The arm links the turning grip of a table grater to its shaft. Datum: a plane square to the shaft, 1.05 mm outward of the shaft's collar; outward is away from the stand.

- Shaft end: knurled, 10.08 mm across, reaching 11.3 mm outward of the datum; pressed in.
- Grip pin: parallel to the shaft, 94 mm from it. Its washer bears on the arm 28.9 mm outward. The pin is 8 mm across and knurled for 6.5 mm, then has a 6 mm tail, headed 9.5 mm behind the washer.
- The stand's back reaches 1.9 mm outward of the datum; knuckles need room beside it.
- Drive torque 5 N m. A hand may put 100 N on the grip, centred 33 mm beyond the arm.
- Kitchen use, wiped clean, visible.
- Light: the whole grater may weigh 550 g.
- 50,000 a year.

At 50,000 a year a die casting gives the curve, both bosses and a light section in one shot. I choose A380 aluminium, powder coated.

The arm leaves the 22 mm boss and sweeps outward to the 14 mm eye, which keeps knuckles off the stand. It is a channel that opens toward the stand, with walls of about 3 mm; the open side is hidden and draws straight from the die with 1° of draft outside.

The shaft's seat is a blind hole, 10 mm across and 12 mm deep, so the knurl bites by 0.08 mm on the diameter and nothing shows outside. The pin's seat is 7.9 mm across and 6.5 mm deep, followed by a 6.2 mm hole for the tail. The pin's full shank is thus held in the eye, and the tail only keeps it there. The holes are drilled in one jig, which keeps them parallel.

In use 5 N m means 53 N at the grip. 100 N square to the arm against a jam would be 9.4 N m, so the press fit needs testing.

The part in FreeCAD (millimetres):

```python
"""Crank arm.

The shaft's axis is x, which points toward the stand. The brief's datum is at x = -24.6 (BOSS_FACE), the grip pin's axis at z = -94.
"""

import FreeCAD as App
import Part
from FreeCAD import Vector
from math import acos, asin, atan, cos, pi, radians, sin, tan

DRAFT = 1
EDGE_R = 0.9
SEAT_D = 10
SEAT_DEPTH = 12
CRANK_R, BOSS_R, BOSS_FACE, BOSS_L = 94, 11, -24.6, 18
EYE_R, EYE_FACE, EYE_L, ARM_WALL = 7.3, -44, 9.5, 2.5
ARM_OUTER = [(-40.8, -6), (-41.8, -12), (-44.2, -19), (-48.7, -33), (-52.5, -54), (-53.8, -75), (EYE_FACE - EYE_L, EYE_R - CRANK_R)]
ARM_INNER = [(BOSS_FACE, -7), (-29.6, -20), (-36.4, -33), (-42.3, -54), (EYE_FACE, EYE_R - CRANK_R)]
PIN_SEAT = 6.5
EYE_SEAT = 7.9
EYE_HOLE = 6.2


def turned(*points):
    """The solid that a profile of (x, radius) sweeps about the x axis."""
    profile = Part.makePolygon([Vector(x, r, 0) for x, r in points + points[:1]])
    return Part.Face(profile).revolve(Vector(0, 0, 0), Vector(1, 0, 0), 360)


def rim(part, way):
    """The edges round the faces that look this way along x."""
    edges = []
    for f in part.Faces:
        u0, u1, v0, v1 = f.ParameterRange
        if way * f.normalAt((u0 + u1) / 2, (v0 + v1) / 2).x > 0.5:
            edges += f.Edges
    return [e for e in edges if sum(e.isSame(other) for other in edges) == 1]


def before_arm(curve, shift=0):
    """All that lies on the stand's side of one of the arm's two curves."""
    points = [Vector(x + shift, 40, z) for x, z in curve]
    top, foot = points[0], points[-1]
    spline = Part.BSplineCurve()
    spline.interpolate(points, InitialTangent=Vector(0, 0, -1), FinalTangent=Vector(0, 0, -1))
    rest = Part.makePolygon([
        foot,
        Vector(foot.x, 40, -CRANK_R - 40),
        Vector(10, 40, -CRANK_R - 40),
        Vector(10, 40, 40),
        Vector(top.x, 40, 40),
        top,
    ])
    return Part.Face(Part.Wire([spline.toShape()] + rest.Edges)).extrude(Vector(0, -80, 0))


def drafted(x, draft, arcs):
    """A prism from x toward -x that narrows by the draft angle.

    Its outline is a chain of arcs (y, z, radius, first angle, last angle) and
    their tangents. The angles are those of the outward normal, and a hollow
    arc has a negative radius.
    """
    length = 32
    sections = []
    for depth in (0, length):
        inset = depth * tan(radians(draft))
        curves = [
            [
                Vector(x - depth, y + (r - inset) * cos(t), z + (r - inset) * sin(t))
                for t in (first, (first + last) / 2, last)
            ]
            for y, z, r, first, last in arcs
        ]
        edges = []
        for curve, following in zip(curves, curves[1:] + curves[:1]):
            edges.append(Part.Arc(*curve).toShape())
            if curve[2].distanceToPoint(following[0]) > 1e-6:
                edges.append(Part.LineSegment(curve[2], following[0]).toShape())
        sections.append(Part.Wire(edges))
    return Part.makeLoft(sections, True, True)


def crank_casting():
    """A channel that opens toward the stand, with a boss at each end."""
    end = BOSS_FACE - BOSS_L
    tilt = asin((BOSS_R - EYE_R) / CRANK_R)
    crank = drafted(BOSS_FACE + 1, DRAFT, [
        (0, 0, BOSS_R, pi + tilt, -tilt),
        (0, -CRANK_R, EYE_R, -tilt, tilt - pi),
    ]).common(before_arm(ARM_OUTER))
    crank = crank.makeFillet(1.8, rim(crank, -1))
    crank = crank.cut(before_arm(ARM_INNER))
    crank = crank.makeFillet(EDGE_R, rim(crank, 1))

    top, foot = BOSS_R - ARM_WALL - 0.3, EYE_R - ARM_WALL + 0.2
    low = EYE_R - CRANK_R - 0.7
    ring = SEAT_D / 2 + ARM_WALL + 1.3
    lean = atan((top - foot) / -low)
    # centres of the corner radii, 2 beside the boss and 3 beside the eye
    polar = -lean - acos((top * cos(lean) - 2) / (ring + 2))
    upper_y, upper_z = (ring + 2) * cos(polar), (ring + 2) * sin(polar)
    lower_z = low + 3
    lower_y = top - 3 / cos(lean) + lower_z * tan(lean)
    mouth = [
        (upper_y, upper_z, 2, polar + pi, -lean),
        (lower_y, lower_z, 3, -lean, -pi / 2),
        (-lower_y, lower_z, 3, -pi / 2, lean - pi),
        (-upper_y, upper_z, 2, lean - pi, -polar - 2 * pi),
        (0, 0, -ring, -polar - 2 * pi, polar - pi),
    ]
    pocket = drafted(BOSS_FACE, 2.5 * DRAFT, mouth).common(before_arm(ARM_OUTER, ARM_WALL + 0.3))
    pocket = pocket.makeFillet(EDGE_R, rim(pocket, -1))

    turn = atan(2 / (BOSS_R - 2 - 3.5))
    centre = Vector(end + 12, 3.5 - 12 * tan(turn / 2), 0)
    bend = [centre + Vector(-12 * cos(t), 12 * sin(t), 0) for t in (0, turn / 2, turn)]
    back = Part.makePolygon([
        bend[2],
        Vector(end + 2, BOSS_R - 2, 0),
        Vector(end + 4, BOSS_R - 1, 0),
        Vector(end + 4, 0, 0),
        Vector(end, 0, 0),
        bend[0],
    ])
    back = Part.Face(Part.Wire([Part.Arc(*bend).toShape()] + back.Edges))
    boss = back.revolve(Vector(0, 0, 0), Vector(1, 0, 0), 360)
    return crank.cut(pocket).fuse(boss).removeSplitter()


bottom = BOSS_FACE - SEAT_DEPTH
crank = crank_casting().cut(
    turned((BOSS_FACE, 0), (BOSS_FACE, SEAT_D / 2), (bottom, SEAT_D / 2), (bottom - 0.3 * SEAT_D, 0))
)
crank = crank.cut(
    Part.makeCylinder(EYE_HOLE / 2, EYE_L + 1, Vector(EYE_FACE, 0, -CRANK_R), Vector(-1, 0, 0))
)
mouth, floor = EYE_FACE - EYE_L - 1, EYE_FACE - EYE_L + PIN_SEAT
crank = crank.cut(  # the grip pin's seat
    turned((mouth, 0), (mouth, EYE_SEAT / 2), (floor, EYE_SEAT / 2), (floor + 0.3 * EYE_SEAT, 0))
    .translated(Vector(0, 0, -CRANK_R))
)

result = crank
Part.show(result)
```
